This part holds a 7 inch touch display from behind and carries the processor board. Datum: middle of the display's back, x toward the operator, y across, depths rearward.

The display is 100 × 164.9. On its back sits a controller 40 × 64 × 4.5, centred at (2, 0), with a ribbon tail leaving toward −x. Two foam pads, 10 × 148 and 5 thick, lie at x ±39 and are to be squeezed to 3.4 between display and bracket. The housing offers four posts at (±57, ±55), ending at depth 12.4, for 2.9 mm screws.

The processor board, 64 × 100, is centred at (8, 0) on four clinched M3 standoffs at ±27 and ±45 from its middle; each needs a 4.2 mm hole. Fingers press the glass with up to 10 N. Build rate: 1,500 a year.

The pads want a flat at depth 3.4, the posts end at 12.4. A hat section joins the two levels: a web 92 mm wide, skirts 9 mm deep, and brims out to 126 mm, all 150 mm long. It is laser-cut from 1 mm galvanised steel and bent four times with one 1 mm radius.

The pads' middles lie only 6.5 mm from the skirts, so a press on the glass hardly bends the web. In the brims the lever from skirt to screw is 11.5 mm. The squeezed pads also push all the time: a soft foam that gives back 20 kPa at this squeeze makes 2 × 10 × 148 × 0.02 = 59 N, or 15 N a screw. Even if one screw takes the whole press on top of that through a strip 23 mm wide, that is (10 + 15) × 11.5 / (23 × 1² / 6) = 75 MPa, about half of the 140 MPa at which even soft sheet yields. A firm foam can push several times as hard, so the pads must be ordered in a grade of at most 20 kPa at 32% squeeze.

The controller is 4.5 mm thick in a 3.4 mm gap, so the web has a window of 56 × 72 mm, set toward −x to pass the tail. Four bends add up their errors; the screw holes are therefore 3.8 mm for 2.9 mm screws.

CAD program (OpenSCAD, mm):

```openscad
/*
Display bracket. A hat section: the web carries the pads behind the display, the brims lie on the shell's posts.

Origin: middle of the web's front face, 3.4 behind the display's back; z points forward, to the display.
*/

$fn = 96;
eps = 0.01;

function corners(x, y) = [for (i = [-1, 1], j = [-1, 1]) [i * x, j * y]];

BRACKET_T = 1;
BEND_R = 1;
BRACKET_L = 150;
BRACKET_W = 126;
WEB_W = 92;
BRACKET_DROP = 9;
BRACKET_SCREWS = corners(57, 55);
BRACKET_HOLE = 3.8;  // the holes take up the scatter of four bends
WEB_WINDOW = [56, 72];  // for the controller and its tail
WEB_WINDOW_AT = [-3, 0];
STANDOFF_D = 4.2;
PROCESSOR_AT = [8, 0];
PROCESSOR_SCREWS = corners(27, 45);
CORNER_R = 3;

web = WEB_W / 2;
brim = BRACKET_W / 2;
depth = BRACKET_DROP + BRACKET_T;

function arc(centre, r, from, to, steps = $fn / 4) = [
    for (i = [0 : steps])
        let (a = from + (to - from) * i / steps)
        centre + r * [cos(a), sin(a)]
];

// inside and outside of each bend share a centre
web_bend = [web - BRACKET_T - BEND_R, -BRACKET_T - BEND_R];
brim_bend = [web + BEND_R, -BRACKET_DROP + BEND_R];

// the brims run past their edges, the outline trims them
half = concat(
    arc(web_bend, BEND_R + BRACKET_T, 90, 0),
    arc(brim_bend, BEND_R, 180, 270),
    [[brim + eps, -BRACKET_DROP], [brim + eps, -depth]],
    arc(brim_bend, BEND_R + BRACKET_T, 270, 180),
    arc(web_bend, BEND_R, 0, 90)
);

module hat() {
    rotate([90, 0, 0])
        linear_extrude(BRACKET_L + 2 * eps, center = true)
            polygon(concat(
                half,
                [for (i = [len(half) - 1 : -1 : 0]) [-half[i].x, half[i].y]]
            ));
}

module rounded_rect(size, r) {
    offset(r = r)
        square(size - 2 * [r, r], center = true);
}

module screws() {
    for (p = BRACKET_SCREWS)
        translate(p) circle(d = BRACKET_HOLE);
}

module standoffs() {
    translate(PROCESSOR_AT)
        for (p = PROCESSOR_SCREWS)
            translate(p) circle(d = STANDOFF_D);
}

module window() {
    translate(WEB_WINDOW_AT)
        rounded_rect(WEB_WINDOW, CORNER_R);
}

module outline() {
    difference() {
        rounded_rect([BRACKET_W, BRACKET_L], CORNER_R);
        screws();
        standoffs();
        window();
    }
}

intersection() {
    hat();
    translate([0, 0, -depth - eps])
        linear_extrude(depth + 2 * eps)
            outline();
}
```
